This is the rear body of a three-pole, 32 A, 690 V door-mounted switch. It holds live parts, guides the moving contacts and lets arc gas out. Sizes are in mm from the shaft axis; depths count from the outer face of a 2 mm door.

- Poles at 15 pitch; supply wires from above, load wires from below, up to 16 mm².
- Front housing: 56 square, meets at depth 12.6. Two 2.9 screws at (15, 23.3) and (-15, -23.3), in sockets of 6.1 bore from depth 6.5.
- Four 3.5 fixing screws, on a 48 square, come through the front housing and end at depth 13.
- Partition: 41.8 x 40.2, lands at depth 23.
- Contact carrier: 6.4 thick, 11.2 wide at each pole, slides 4.5. Its bar joins the poles and ends at depth 27.4 at off.
- Two return springs, 4 outside, end at depth 59 in the outer poles.
- Six strips, 2 thick, front face at 41, from 4.9 to 19.7 off centre.
- Cages 11.2 x 7.4, centred 16 off centre, travel to depth 52.7 and must not turn.
- Screw heads of 7, 15.7 off centre, end at 55.6; a 6 driver comes from behind.
- Terminal cover: snaps on from behind over the supply terminals. Its two barbs, at depths 35 to 37.5, reach in to 20.7 on either side of the axis, 21.7 to 23.9 above it. Its pegs of 6 plug the driver holes.
- 200,000 a year.

The housing must insulate, resist flame and hold many rooms in one piece, so it is injection moulded in PA6-GF30 V0. One core forms all rooms from the front with 0.5° of draft. Slides form the wire entries, and two more form the slots in the sides. The outer walls are over 40 mm long and have no draft, so they would drag in a cavity that draws off to the rear: the four slides must form these walls whole and draw straight away from them.

Each pole has a 12 mm wide chamber, which leaves 3 mm walls between poles. These are cored up to 8 mm deep from the back to keep the sections even. The carrier runs in wells 6.9 mm wide at their mouth. The strips rest on ledges at depth 43, with a gas room and a rear vent behind each.

The terminal pockets measure 11.7 x 8.1 mm at their mouth and 11.5 x 7.9 mm where the cage's travel ends, so a cage slides but cannot turn with its screw. The driver holes are 6.2 mm: a 6 mm shank enters and the 7 mm head stays in. Each wire entry narrows from 9.6 to 6.4 mm and leads the strands into the cage. Pins 15 mm long keep the return springs straight.

CAD program (build123d, mm):

```python
"""Rear housing."""

from math import radians, tan
from build123d import *

DRAFT, ROOT = 0.5, 0.6  # draft of the rooms, inner wire entries and wall cores, and the radius in the rooms' corners
FIXING = 48
CASE = 56
CASE_R = 4
SEAM = 12.6
CASE_SCREWS = [(15, 23.3), (-15, -23.3)]
BOSS_END = 6.5
BOSS_R = 3
PITCH = 15
POLES = (-PITCH, 0, PITCH)
BODY_W, BODY_H, SHOULDER, BODY_END, STEP_H = 45.4, 43.4, 57.5, 61, 28
BODY_TOP = BODY_H / 2
RIM, RIM_FRONT, RIM_H = 12.8, 31.6, 3
ENTRY_W, ENTRY_TIP, ENTRY_FRONT, ENTRY_BACK = 9.6, 32.6, 34.4, 42.6
FUNNEL_FROM, FUNNEL, FUNNEL_ANGLE = 2, 1.1, 55
RIDGE_W, RIDGE_H = 5, 2.5
SIDE_SLOT_FROM, SIDE_SLOT_RAMP, SIDE_SLOT_TO, SIDE_SLOT_W, SIDE_SLOT_DEEP = 32, 6, 48.7, 3.5, 0.7
FLANGE_END, DECK, ROOM_END, POCKET_END = 14.4, 23, 59, 56  # depths inside
CHAMBER_W, CHAMBER_Y, WELL_Y, LIP_Y, LEDGE_Y = 12, 20.2, 3.6, 4.5, 6
BARRIER_Y, BARRIER_T = 11.1, 1.4  # wall between contacts and terminals
TERMINAL_Y = 15.7
DRIVER_HOLE = 6.2
VENT_L, VENT_W, WALL_CORE_L, WALL_CORE_W, WALL_CORE_DEEP, SPRING_PIN = 7, 1.2, 38, 1.4, 8, 15
STRIP_T = 2
STRIP_FACE = 41
STRIP_BACK = STRIP_FACE + STRIP_T
GAP, WIPE = 3.5, 1
STROKE = GAP + WIPE
BAR_BACK = 27.4
BARB = 0.7
BARB_FROM = 35
BARB_TO = 37.5


def level(z):
    return Plane.XY.offset(z)


def facing_down(z):
    return Plane((0, 0, z), x_dir=(1, 0, 0), z_dir=(0, 0, -1))


def both_sides(half):
    """A closed outline from its right half."""
    return half + [(-x, y) for x, y in reversed(half)]


FROM_BASE = (Align.CENTER, Align.CENTER, Align.MIN)
LOW = (Align.CENTER, Align.MIN)


def housing_rooms():
    """All that is hollow in the rear housing from the front."""
    lean = 2 * (DECK - SEAM) * tan(radians(DRAFT))
    with BuildPart() as rooms:
        with BuildSketch(level(SEAM)):
            RectangleRounded(2 * PITCH + CHAMBER_W + lean, 2 * CHAMBER_Y + lean, ROOT + lean / 2)
        extrude(amount=DECK - SEAM, taper=DRAFT)
        with BuildSketch(level(DECK)):  # the carrier's bar crosses the pole walls
            Rectangle(2 * PITCH, 2 * WELL_Y - 0.2)
        extrude(amount=BAR_BACK + STROKE + 0.5 - DECK, taper=DRAFT)
        for near, far, depth in ((-CHAMBER_Y, CHAMBER_Y, STRIP_FACE - 0.8),  # pole chambers
                                 (-WELL_Y, WELL_Y, ROOM_END),  # wells that guide the carrier
                                 (LIP_Y, CHAMBER_Y, STRIP_BACK),  # seats of the strips
                                 (LEDGE_Y, BARRIER_Y - BARRIER_T / 2, ROOM_END),  # rooms for arc gas
                                 (BARRIER_Y + BARRIER_T / 2, CHAMBER_Y, POCKET_END)):  # terminal pockets
            with BuildSketch(level(DECK)):
                with GridLocations(PITCH, near + far, 3, 2 if near > 0 else 1):
                    RectangleRounded(CHAMBER_W, far - near, ROOT)
            extrude(amount=depth - DECK, taper=DRAFT)
        with Locations(*[(x, 0, ROOM_END - SPRING_PIN) for x in (-PITCH, PITCH)]):  # pins for the return springs
            Cone(1.15, 1.35, SPRING_PIN, align=FROM_BASE, mode=Mode.SUBTRACT)
    return rooms.part


def on_top(y):
    """A plane at height y that faces down, with the depth as its y."""
    return Plane.XZ.offset(-y)


with BuildPart() as entries:
    with BuildSketch(Plane.XZ.offset(BODY_TOP)):
        with Locations(*[(x, RIM_FRONT) for x in POLES]):
            RectangleRounded(RIM, RIM, 1, align=LOW)
    extrude(amount=RIM_H, taper=1)
    fillet(entries.edges().group_by(Axis.Y)[0], 0.6)
    with Locations(*[(x, -BODY_TOP, ENTRY_BACK) for x in POLES]):
        Box(RIDGE_W, RIDGE_H, SHOULDER - ENTRY_BACK, align=(Align.CENTER, Align.MAX, Align.MIN))
    with BuildSketch(Plane.XZ.offset(BODY_TOP)):  # notches for the cover's barbs
        with Locations(*[(x * (PITCH + RIM / 2), BARB_FROM - 0.2) for x in (1, -1)]):
            Rectangle(2 * BARB + 0.2, BARB_TO - BARB_FROM + 0.3, align=LOW)
    extrude(amount=RIM_H, mode=Mode.SUBTRACT)
with BuildPart() as mouth:
    with BuildSketch(on_top(BODY_TOP + RIM_H)):
        Polygon((0, ENTRY_TIP), *both_sides([(ENTRY_W / 2, ENTRY_FRONT), (ENTRY_W / 2, ENTRY_BACK)]), align=None)
    extrude(amount=FUNNEL_FROM, taper=1)
    for depth, taper in ((FUNNEL, FUNNEL_ANGLE), (BODY_TOP + RIM_H - FUNNEL_FROM - FUNNEL - CHAMBER_Y + 0.3, DRAFT)):  # a funnel leads the wire into the cage
        extrude(mouth.faces().sort_by(Axis.Y)[0], amount=depth, taper=taper)
with BuildPart() as housing:
    with Locations((0, 0, SEAM)):
        Box(BODY_W, BODY_H, SHOULDER - SEAM, align=FROM_BASE)
        Box(BODY_W, STEP_H, BODY_END - SEAM, align=FROM_BASE)
    fillet(housing.edges().filter_by(Axis.Y).group_by(Axis.Z)[-1], 1)
    with BuildSketch(level(SEAM)):  # flange and screw bosses
        RectangleRounded(CASE, CASE, CASE_R)
        with GridLocations(FIXING, FIXING, 2, 2):  # room for the fixing screws' points
            Circle(1.8, mode=Mode.SUBTRACT)
    extrude(amount=FLANGE_END - SEAM)
    with Locations(*[(x, y, BOSS_END) for x, y in CASE_SCREWS]):
        Cone(BOSS_R - 0.1, BOSS_R - 0.02, SEAM - BOSS_END, align=FROM_BASE)
    with Locations(*[(x, y, BOSS_END) for x, y in CASE_SCREWS]):
        Cone(1.2, 1.12, FLANGE_END - BOSS_END, align=FROM_BASE, mode=Mode.SUBTRACT)
    with PolarLocations(0, 2):
        add(entries.part)
        with GridLocations(PITCH, 0, 3, 1):
            add(mouth.part, mode=Mode.SUBTRACT)
    add(housing_rooms(), mode=Mode.SUBTRACT)
    with BuildSketch(level(POCKET_END)):  # screwdriver holes, smaller than the screws' heads
        with GridLocations(PITCH, 2 * TERMINAL_Y, 3, 2):
            Circle(DRIVER_HOLE / 2)
    extrude(amount=BODY_END - POCKET_END, mode=Mode.SUBTRACT)
    with BuildSketch(level(ROOM_END)):  # vents
        with GridLocations(PITCH, LEDGE_Y + BARRIER_Y - BARRIER_T / 2, 3, 2):
            SlotOverall(VENT_L, VENT_W)
    extrude(amount=BODY_END - ROOM_END, mode=Mode.SUBTRACT)
    with BuildSketch(facing_down(BODY_END)):  # the pole walls are cored where they meet the back
        with GridLocations(PITCH, 0, 2, 1):
            SlotOverall(WALL_CORE_L, WALL_CORE_W, rotation=90)
    extrude(amount=WALL_CORE_DEEP, taper=DRAFT, mode=Mode.SUBTRACT)
    with BuildSketch(Plane.XZ):  # side slots, which run out toward the front
        side, floor = BODY_W / 2, BODY_W / 2 - SIDE_SLOT_DEEP
        Polygon((side, SIDE_SLOT_FROM), (side, SIDE_SLOT_TO), (floor, SIDE_SLOT_TO), (floor, SIDE_SLOT_FROM + SIDE_SLOT_RAMP), align=None)
        mirror(about=Plane.YZ)
    extrude(amount=SIDE_SLOT_W / 2, both=True, mode=Mode.SUBTRACT)

result = housing.part
```
